In a wall-mounted electrical cabinet, the upper 35 mm device rail must stand with its back 43 mm in front of the mounting plate, so that the breakers' terminals come nearly level with those of the contactors below. Three supports carry it, 150 mm apart; at each, the plate offers M5 threads 41 mm above and below the rail's centre line, and the rail has a 5.3 mm wide slot on that line, screwed from the front. Switching a breaker puts up to 30 N, up or down, on a lever that reaches 133 mm in front of the plate, and one support should bear that alone; there is room for 60 mm above and below the centre line, the air is dry and at most 55 C, and 3,000 supports are needed a year.

This is a spacer that must resist tipping more than weight. Taken by one support, the lever's 30 N x 133 mm over screws 82 mm apart gives 49 N of pull on a screw, which M5 carries easily.

I fold a top hat from 2 mm galvanised sheet, 25 mm wide. Laser and brake need no tool of its own, and the zinc is enough in dry air. Two legs under the rail brace each other against the up-and-down push, where a single post would bend alone.

The top is 60 mm across and the feet span 98 mm. That puts the foot screws 11 mm outside the legs, so a screwdriver reaches them straight from the front, past the top. The feet have 5.5 mm holes. The hole in the top is 6.4 mm, for a pressed-in M5 nut, so the rail's screw is driven from the front with nobody holding a nut behind it.

The part in FreeCAD (millimetres):

```python
"""Rail bracket."""

import FreeCAD as App
import Part
from FreeCAD import Vector

PLATE_T = 2
BRACKET_H, BRACKET_W, BRACKET_TOP, BRACKET_SPAN, BRACKET_HOLES = 43, 25, 60, 98, 82
CLINCH_HOLES = {4: 5.4, 5: 6.4, 6: 8.7}
CLEARANCE = {3: 3.4, 4: 4.5, 5: 5.5, 6: 7}
BOTH = (-1, 1)


def mirrored(*half):
    """Points on the right, led by their images on the left."""
    return [(-x, y) for x, y in half[::-1]] + list(half)


def bend_edges(shape, *levels):
    """The edges across the sheet at the legs, on the given levels."""
    return [
        e for e in shape.Edges
        if abs(e.CenterOfMass.x) < 1e-4
        and abs(e.CenterOfMass.y) < BRACKET_TOP / 2 + 1e-4
        and any(abs(e.CenterOfMass.z - z) < 1e-4 for z in levels)
    ]


outer = BRACKET_TOP / 2
inner = outer - PLATE_T
section = mirrored(
    (outer, BRACKET_H),
    (outer, PLATE_T),
    (BRACKET_SPAN / 2, PLATE_T),
    (BRACKET_SPAN / 2, 0),
    (inner, 0),
    (inner, BRACKET_H - PLATE_T),
)
points = [Vector(-BRACKET_W / 2, y, z) for y, z in section]
bracket = Part.Face(Part.makePolygon(points + points[:1])).extrude(Vector(BRACKET_W, 0, 0))

# bent with an inner radius of one thickness
bracket = bracket.makeFillet(2 * PLATE_T, bend_edges(bracket, 0, BRACKET_H))
bracket = bracket.makeFillet(PLATE_T, bend_edges(bracket, PLATE_T, BRACKET_H - PLATE_T))

holes = [
    Part.makeCylinder(CLEARANCE[5] / 2, PLATE_T, Vector(0, side * BRACKET_HOLES / 2, 0))
    for side in BOTH
]
holes.append(Part.makeCylinder(CLINCH_HOLES[5] / 2, PLATE_T, Vector(0, 0, BRACKET_H - PLATE_T)))

result = bracket.cut(holes)
Part.show(result)
```
